During transport the carriages of our measuring machine must not roll along their rails. We want a lock that stays on the machine, so that it's at hand for the next move.

Take the stage's underside as zero height. The base's flank is 17 mm high, and the carriage's flank, flush with it, starts at 42 mm. M6 threads, 9.5 mm deep, are at 8.5 mm in the base and at 52.5 mm in the carriage, one above the other at mid-travel. A second thread in the base is 44 mm along from the first.

A fixed strip runs along the stage 5 mm outside the flank, from 42.5 to 62.5 mm high. It has an 11 mm hole in front of the carriage's thread.

The heavier carriage moves 78 kg. Braking at 0.4 g pushes it with 78 x 9.81 x 0.4 = 306 N along the rails. Yearly need: 24, two for each machine.

The carriage's thread and the base's second one are both 44 mm from the base's first, so one strap with two holes at that distance does both jobs. Upright, it ties the carriage to the base. Turned flat, it is parked on the base with both its screws.

It is 16 mm wide, so when parked it stays within the 17 mm flank. It is 4 mm thick, which leaves 1 mm behind the strip. An M6 x 12 screw then has 8 mm in the thread, and the upper one goes in through the strip's hole.

The push acts across the strap and bends it most at its holes: 306 x 22 = 6.7 N m on 159 mm³ gives 42 MPa, and S235 yields at 235. Friction under the tightened screws has to keep it from turning, which is to be tested; for that, both ends lie flat on the flanks.

The outline is a plain slot shape, laser-cut, with round ends and 6.6 mm holes. Tumbling takes off the burrs that would hold it off the flank. Blackening is thin, where paint would creep under the screws and loosen them.

The part in FreeCAD (millimetres):

```python
"""Shipping lock, drawn about its own middle, not from the stage's underside: x runs along the strap, and z = 0 is the face that lies on the flanks."""

import FreeCAD as App
import Part
from FreeCAD import Vector

CLEAR = {6: 6.6}
LOCK_T = 4
LOCK_W = 16
LOCK_SPAN = 44


def make_shipping_lock():  # parked along the base; turned upright, it ties the carriage at mid-travel
    x, r = LOCK_SPAN / 2, LOCK_W / 2
    outline = Part.Wire([
        Part.LineSegment(Vector(-x, -r, 0), Vector(x, -r, 0)).toShape(),
        Part.Arc(Vector(x, -r, 0), Vector(x + r, 0, 0), Vector(x, r, 0)).toShape(),
        Part.LineSegment(Vector(x, r, 0), Vector(-x, r, 0)).toShape(),
        Part.Arc(Vector(-x, r, 0), Vector(-x - r, 0, 0), Vector(-x, -r, 0)).toShape(),
    ])
    strap = Part.Face(outline).extrude(Vector(0, 0, LOCK_T))
    holes = [Part.makeCylinder(CLEAR[6] / 2, LOCK_T, Vector(px, 0, 0)) for px in (-x, x)]
    return strap.cut(holes)


result = make_shipping_lock()
Part.show(result)
```
